A flat lithium cell hangs under a plastic plate inside a closed phone stand. This pad holds it there.

- Cell: 34.5 × 42 mm face, 25 g, soft pouch. It may swell, and has free room on its far side.
- Gap between cell and plate: 1.0 mm.
- Plate: flat, except for two 1.7 mm screw holes and an opening 20.4 mm wide that runs in from the front edge to 13.2 mm ahead of the cell's middle. A camera moves in that opening, so the pad must stay clear of it.
- The cell must stay put with the stand either way up, and must not be pressed at a point.
- Up to 55 °C inside.
- Placed by hand, quickly; 100,000 a year.

The pouch must be held over an area and never pinched, so the pad is double-sided adhesive foam, 1.0 mm thick to fill the gap. It gives a little where plate or pouch is uneven.

It is 30.5 × 23.9 mm. The sides stay 2 mm inside the cell's edges, where the pouch is rounded. The front edge ends 1.2 mm short of the camera's opening, and the rear is cut to match, so the pad is symmetrical and can be laid either end first. Its long side must lie across the cell's: a quarter turn would put it 2.1 mm into the opening. About 7 cm² is left to carry 0.25 N, which is very little for such a tape, even warm.

Corners of 2 mm radius are less likely to lift when the liner is peeled. The shape is a plain outline for a steel-rule die, cut from the roll.

The part in FreeCAD (millimetres):

```python
"""Cell pad."""

from math import cos, radians, sin, sqrt

import FreeCAD as App
import Part
from FreeCAD import Vector

CELL_W = 34.5
FOAM_T = 1.0
PIVOT_Y = -21.0
TILT = 15
POD_R = 14.4
POD_CROWN = 25.0
POD_BACK = 5.0
STOP_X = 7.0


def rect(u0, u1, v0, v1, height, radius):
    box = Part.makeBox(u1 - u0, v1 - v0, height, Vector(u0, v0, 0))
    corners = [e for e in box.Edges if e.BoundBox.ZLength > height / 2]
    return box.makeFillet(radius, corners)


STOP_REACH = sqrt((sqrt(POD_CROWN**2 - STOP_X**2) - POD_CROWN + POD_R) ** 2 - POD_BACK**2)  # how far under the tilt axis, with the camera level, lies the spot on its rear rim that meets the stops when it tilts; the front is -y
STOP_Y = PIVOT_Y + POD_BACK * cos(radians(TILT)) + STOP_REACH * sin(radians(TILT))

result = rect(2 - CELL_W / 2, CELL_W / 2 - 2, STOP_Y + 1, -STOP_Y - 1, FOAM_T, 2.0)
Part.show(result)
```
